The main casting of a swivelling bench vise holds the fixed jaw and guides the moving one. Datum: swivel axis at bench level, x toward the user.

- Base: flat rim at height 27, 154 mm across, with a 137 mm bore for centring; a clamp ring lies below height 22.
- Two M10 lock screws at x 0, y ±58, with 19 mm heads seated at height 36.5.
- Moving beam: 62 mm wide, from height 48 to 113.5, sliding along x with 0.3 mm of play.
- Screw nut on the floor at height 48: peg 23.9 x 10 mm at x 34, M12 bolt from below at x -10. It pulls forward with up to 41 kN.
- Jaw insert 152 x 19 x 9 mm: gripping face at x 81.5, lower edge at 166, two M6 screws 75 mm apart. Limit load 35.6 kN rearward.
- Nameplate: four 2 mm pins on 40.5 x 17.5 mm.
- Hammering flat, at least 75 x 75 mm, for 2 kN.
- 20,000 a year.

Jaw load and nut pull act at different heights and try to bend the fixed jaw backward, so the front edge is in tension. A rib about 19 mm wide at the wall stands 8 mm proud along that edge on each side. Ductile iron suits tension and hammering.

The body is sand cast on its side round a core. The tunnel is broached first, to 62.3 x 65.8 mm, and is the datum for the milling. Its walls are about 7.9 mm thick and its floor 21 mm, which gives depth for the 24 mm peg hole. The bolt hole is a close 12.5 mm, so that the nut can't be clamped askew.

The foot's 136.8 mm pilot is two segments, 4 mm deep, ending 1 mm above the clamp ring. The anvil is about 90 x 86 mm over a 16 mm roof. A core hollows the fixed jaw to save iron. A milled step seats the insert, and the lock screws get spot-faced seats, since the foot's top is drafted.

The model, in CadQuery:

```python
"""Body."""

import math
import cadquery as cq

DRAFT, STOCK, EDGE, BLEND = 1.5, 2.5, 2, 3  # draft angle, machining stock, outside and inside radii
BASE_R = 77
BASE_H = 27
COVE = 5
LIP_R = 68.5
PILOT_R, PILOT_H, PILOT_GAP = LIP_R - 0.1, 4, 100  # two segments under the foot
JAW_W = 152
JAW_FACE = 81.5
THROAT_Z = 149
FLARE_Z = 146
BAR_BACK, BAR_LIP, BAR_Z, BAR_TOP = 24, 3, 154.5, 184  # back and lip lie so far behind the gripping face
BAR_W = 150  # 1 mm inside each end of the insert, so that the mill can hold it
INSERT_T = 9
INSERT_H = 19
STEP_Z = 166
INSERT_Z = STEP_Z + INSERT_H / 2
INSERT_PITCH = 75
INSERT_M = 6
INSERT_TAP_DEPTH = 9.8
INSERT_DRILL = 5
INSERT_DRILL_DEPTH = 11.3
FOOT_TOP, WALL_Y = 40, 39
BODY_FRONT, BODY_REAR, KNEE_Z, FRONT_LEAN, REAR_LEAN = 78, -41.5, 54, 13.5, 29
ANVIL_X0, ANVIL_X1, ANVIL_W, ANVIL_Z, ANVIL_TOP, VALLEY_Z = -89, 1.5, 86, 117.5, 130, 126
THROAT_R, BODY_DOME, BODY_DOME_R, BODY_FLARE_R = 17, (119, 0, 64), 131.5, 18
SHELF_X, SHELF_W = -61, 58
RIB_H, RIB_W, RIB_INSET, RIB_TOP, RIB_TAPER, RIB_COVE = 8, 21, 1.5, 133, 15, 24  # the heavy rib along the front edge
STRIP_H, STRIP_W, STRIP_TAPER = 2, 16, 30  # the low rib along the rear edge
ROOF_HOLLOW_W = 56
ROOF_HOLLOW = [(11, 100, 5), (48, 100, 5), (48, 172, 8), (11, 123, 8)]
FLOOR_Z = 48
BEAM_TOP = 113.5
GUIDE_W = 62
PLAY = 0.3
TUNNEL_W, TUNNEL_TOP = GUIDE_W + PLAY, BEAM_TOP + PLAY
PEG_X = 34
PEG_HOLE = 24
BOLT_X = -10
BOLT_HOLE = 12.5
LOCK_Y = 58
LOCK_Z, LOCK_SEAT_D = 36.5, 21  # a spot-faced seat in the drafted foot
LOCK_L = 30
LOCK_HOLE = 11
PLATE_X = 3
PLATE_Z = 87
PLATE_L = 47
PLATE_H = 24
RIVET_GRID = (PLATE_L - 6.5, PLATE_H - 6.5, 2, 2)
RIVET_D = 2
RIVET_DEPTH = 4.5
FAR = 400  # beyond every piece


def tan(degrees):
    return math.tan(math.radians(degrees))


def block(x0, x1, width, z0, z1):
    """A box that is centred on the middle plane."""
    return cq.Workplane(origin=(x0, 0, z0)).box(x1 - x0, width, z1 - z0, centered=(False, True, False))


def outline(corners):
    """A closed wire from (x, y, radius) corners."""
    points = [cq.Vector(x, y, 0) for x, y, _ in corners]
    face = cq.Face.makeFromWires(cq.Wire.makePolygon(points, close=True))
    for point, (_, _, radius) in zip(points, corners):
        if radius:
            corner = min(face.Vertices(), key=lambda v: (v.Center() - point).Length)
            face = face.fillet2D(radius, [corner])
    return face.outerWire()


def drafted(corners, depth, taper, start=0):
    """A side outline that starts at y = -start and narrows toward the near side."""
    root = outline(corners)
    tip = root.offset2D(-depth * tan(taper), "intersection")[0]
    seat = cq.Location(cq.Plane.XZ((0, -start, 0)))
    solid = cq.Solid.makeLoft([root.moved(seat), tip.moved(seat * cq.Location((0, 0, depth)))])
    return cq.Workplane(obj=solid)


def slab(corners, width, edge=0):
    """The near half of a side outline, drafted from the parting on the middle plane."""
    part = drafted(corners, width / 2, DRAFT)
    if edge:
        part = part.faces("<Y").edges().fillet(edge)
    return part


def pad(x0, x1, width, z0, z1, corner=BLEND, edge=1):
    """The near half of a drafted slab with a rectangular side."""
    return slab([(x0, z0, corner), (x1, z0, corner), (x1, z1, corner), (x0, z1, corner)], width, edge)


def whole(half):
    return half.union(half.mirror("XZ"))


def fillet_near(part, radius, *points):
    """Fillet the edge that lies nearest to each point, with a radius that may give way by a few microns."""
    edges = [
        min(part.edges().vals(), key=lambda edge: edge.distance(cq.Vertex.makeVertex(*point)))
        for point in points
    ]
    for give in (0, 0.001, -0.001, 0.004, -0.004):
        try:
            rounded = part.newObject(edges).fillet(radius + give).clean()
        except Exception:
            continue
        if rounded.val().isValid():
            return rounded
    raise ValueError(f"no fillet of {radius} near {points}")


def jaw_blank(side, flank, dome, dome_r, dome_z):
    """The near half of a side outline, within a flank that flares out to the jaw's width, with a domed back above dome_z."""
    wide = BAR_W / 2 - 1
    wall = flank[0][0]
    section = outline([(0, 0, 0), *flank, (wide, BAR_Z + 4, 0), (wide, FAR, 0), (0, FAR, 0)])
    section = section.moved(cq.Location(cq.Plane((0, 0, 0), (0, -1, 0), (-1, 0, 0))))
    fore, aft = [cq.Solid.extrudeLinear(section, [], cq.Vector(x, 0, 0)) for x in (FAR, -FAR)]
    blank = cq.Workplane(obj=fore).union(cq.Workplane(obj=aft)).intersect(slab(side, JAW_W))
    blank = (
        blank.faces("|Y")
        .filter(lambda f: abs(f.Center().y + wall) < 0.1)
        .edges("<Z")
        .fillet(EDGE)
        .clean()
    )
    floor = cq.Plane(cq.Location((0, 0, dome_z), (1, 0, 0), DRAFT))
    ball = cq.Workplane(cq.Plane(dome, (0, 1, 0), (0, 0, 1))).sphere(dome_r)
    blank = blank.cut(cq.Workplane(floor).box(2 * FAR, FAR, FAR, centered=(True, True, False)).cut(ball))
    rim = max(blank.faces("%SPHERE").vals(), key=lambda f: f.Area()).Edges()
    middles = [(e, e.positionAt(0.5)) for e in rim]
    edges = [e for e, p in middles if -p.y > wall - 2 * EDGE and dome_z + BLEND < p.z < BAR_Z + 5]
    return blank.newObject(edges).fillet(EDGE).clean()


def jaw_bar(side):
    """The bar that carries an insert; side is -1 on the body and 1 on the moving jaw."""
    x0, x1 = sorted((JAW_FACE + side * BAR_LIP, JAW_FACE + side * BAR_BACK))
    return pad(x0, x1, BAR_W, BAR_Z, BAR_TOP, corner=3.5)


def insert_seat(side):
    """The back of an insert: x along it, y up, z toward the work."""
    return cq.Plane((JAW_FACE + side * INSERT_T, 0, INSERT_Z), (0, -side, 0), (-side, 0, 0))


def insert_step(side):
    """The step that is milled for an insert, and its two tapped holes."""
    seat = insert_seat(side)
    holes = [(-INSERT_PITCH / 2, 0), (INSERT_PITCH / 2, 0)]
    step = cq.Workplane(seat).center(0, -INSERT_H / 2).box(FAR, 2 * INSERT_H, INSERT_T, centered=(True, False, False))
    return (
        step
        .union(cq.Workplane(seat).pushPoints(holes).circle(INSERT_M / 2).extrude(-INSERT_TAP_DEPTH))
        .union(cq.Workplane(seat).pushPoints(holes).circle(INSERT_DRILL / 2).extrude(-INSERT_DRILL_DEPTH))
    )


def front_x(z):
    return BODY_FRONT - (z - FLOOR_Z) * tan(FRONT_LEAN)


def rear_x(z):
    return BODY_REAR - (z - KNEE_Z) * tan(REAR_LEAN)


def front_rib(sole):
    """It grows from inside the wall, and sweeps back into the foot."""
    root, fore, aft = 4, RIB_INSET, RIB_INSET + RIB_W
    rib = drafted([
        (BODY_FRONT - fore, sole, 0), (BODY_FRONT - fore, FLOOR_Z, 20), (front_x(RIB_TOP) - fore, RIB_TOP, 0), (front_x(RIB_TOP) - aft, RIB_TOP, 0),
        (BODY_FRONT - aft, FLOOR_Z, RIB_COVE), (RIB_W, BASE_H + 3, 0), (RIB_W, sole, 0)], RIB_H + root, RIB_TAPER, start=WALL_Y - root)
    rib = rib.faces("<Y").edges(">Z").chamfer(RIB_H - EDGE).clean()
    return (
        rib.edges()
        .filter(lambda e: e.positionAt(0.5).y < root - WALL_Y - 0.1 and e.positionAt(0.5).z > FOOT_TOP)
        .fillet(1.5)
    )


def rear_rib():
    top, fore, aft = ANVIL_Z + 5, RIB_INSET + STRIP_W, RIB_INSET
    return drafted([
        (BODY_REAR + aft, KNEE_Z, 0), (BODY_REAR + fore, KNEE_Z, 0), (rear_x(top) + fore, top, 0), (rear_x(top) + aft, top, 0)],
        2 * STRIP_H, STRIP_TAPER, start=WALL_Y - STRIP_H)


def foot(sole):
    """The round foot with two pads for its pilot, and the rear shelf that carries the beam's tail."""
    inner = PILOT_GAP / 2 - STOCK - 1
    disc = pad(-FAR, FAR, FAR / 2, sole, FOOT_TOP, edge=0)
    for x0, x1 in ((-FAR, -inner), (inner, FAR)):
        disc = disc.union(pad(x0, x1, FAR / 2, sole - PILOT_H + 1, FOOT_TOP - COVE, edge=0))
    disc = disc.intersect(cq.Workplane(origin=(0, 0, -FAR / 2)).circle(BASE_R).extrude(FAR))
    disc = fillet_near(disc, EDGE, (0, -BASE_R, FOOT_TOP))
    disc = disc.union(pad(SHELF_X, 0, SHELF_W, BASE_H + STOCK, FLOOR_Z + STOCK))
    return fillet_near(disc, BLEND, (SHELF_X, -SHELF_W / 4, FOOT_TOP))


def valley():
    """The cove at the anvil's front edge, which runs into the back of the jaw as a round groove."""
    x, z, radius = ANVIL_X1 - 0.1, VALLEY_Z - 0.1, 3.5
    cove = cq.Workplane("XZ")
    for depth in (0, WALL_Y):
        grow = depth * tan(DRAFT)
        pull = 4 / 3 * (math.sqrt(2) - 1) * (radius + grow)  # handle length of a quarter round
        cove = (
            cove.workplane(offset=depth)
            .moveTo(x - COVE, z - COVE)
            .lineTo(x + radius, z - COVE)
            .lineTo(x + radius, z - grow)
            .bezier(
                [(x + radius - pull, z - grow), (x - grow, z + radius - pull), (x - grow, z + radius)],
                includeCurrent=True,
            )
            .lineTo(x - COVE, z + radius)
            .close()
        )
    return cove.loft()


def body_casting():
    """The body's outside, with its machining stock above a finished sole."""
    sole, lip, crown = BASE_H - STOCK - BASE_R * tan(DRAFT), JAW_FACE - BAR_LIP - 1, BAR_TOP - 0.5
    heel = BLEND + 1  # leaves room for the edge radius at the drafted wall
    side = [(BODY_REAR, sole, heel), (BODY_FRONT, sole, heel), (BODY_FRONT, FLOOR_Z, 20), (front_x(THROAT_Z), THROAT_Z, THROAT_R),
            (lip, BAR_Z + 4, 0), (lip - 4, crown, 0), (rear_x(crown), crown, 0), (BODY_REAR, KNEE_Z, 8)]
    body = jaw_blank(side, [(WALL_Y, 0, 0), (WALL_Y, FLARE_Z, BODY_FLARE_R)], BODY_DOME, BODY_DOME_R, VALLEY_Z)
    body = fillet_near(body, COVE, (ANVIL_X1 + BLEND, -WALL_Y / 2, VALLEY_Z))
    body = body.union(jaw_bar(-1))
    body = fillet_near(body, BLEND, (JAW_FACE - BAR_BACK, -WALL_Y, INSERT_Z))
    body = body.union(front_rib(sole + 1.2)).union(foot(sole))
    body = body.cut(block(-FAR, FAR, FAR, 0, BASE_H))  # the rib's fillet runs out on the flat sole
    body = fillet_near(body, EDGE, (0, -WALL_Y, FOOT_TOP), (front_x(PLATE_Z) - RIB_W, -WALL_Y, PLATE_Z))
    body = body.union(pad(ANVIL_X0, ANVIL_X1, ANVIL_W, ANVIL_Z, ANVIL_TOP + STOCK + 1))
    body = fillet_near(body, EDGE, (BODY_REAR, -WALL_Y, ANVIL_Z))
    body = body.union(rear_rib()).union(valley())
    return whole(body)


def roof_hollow():
    """Cored off the tunnel, up into the fixed jaw."""
    return whole(slab(ROOF_HOLLOW, ROOF_HOLLOW_W, BLEND))


body = body_casting().cut(block(-FAR, ANVIL_X1, FAR, ANVIL_TOP, FAR))

pilot = (
    cq.Workplane(origin=(0, 0, BASE_H))
    .circle(PILOT_R)
    .extrude(-PILOT_H)
    .cut(block(-PILOT_GAP / 2, PILOT_GAP / 2, FAR, 0, FAR))
)
body = body.union(pilot)

body = (
    body
    .cut(block(-FAR, FAR, TUNNEL_W, FLOOR_Z, TUNNEL_TOP))
    .cut(roof_hollow())
    .cut(insert_step(-1))
)

locks = cq.Workplane(origin=(0, 0, LOCK_Z)).pushPoints([(0, -LOCK_Y), (0, LOCK_Y)])
body = body.cut(locks.circle(LOCK_SEAT_D / 2).extrude(COVE))
locks = cq.Workplane(origin=(0, 0, LOCK_Z)).pushPoints([(0, -LOCK_Y), (0, LOCK_Y)])
body = body.cut(locks.circle(LOCK_HOLE / 2).extrude(-LOCK_L))

for x, d in ((PEG_X, PEG_HOLE), (BOLT_X, BOLT_HOLE)):
    body = body.cut(cq.Workplane(origin=(x, 0, FLOOR_Z)).circle(d / 2).extrude(BASE_H - FLOOR_Z))

rivets = (
    cq.Workplane("XZ", origin=(PLATE_X, -WALL_Y, PLATE_Z))
    .rarray(*RIVET_GRID)
    .circle(RIVET_D / 2)
    .extrude(-RIVET_DEPTH)
)
result = body.cut(rivets)
```
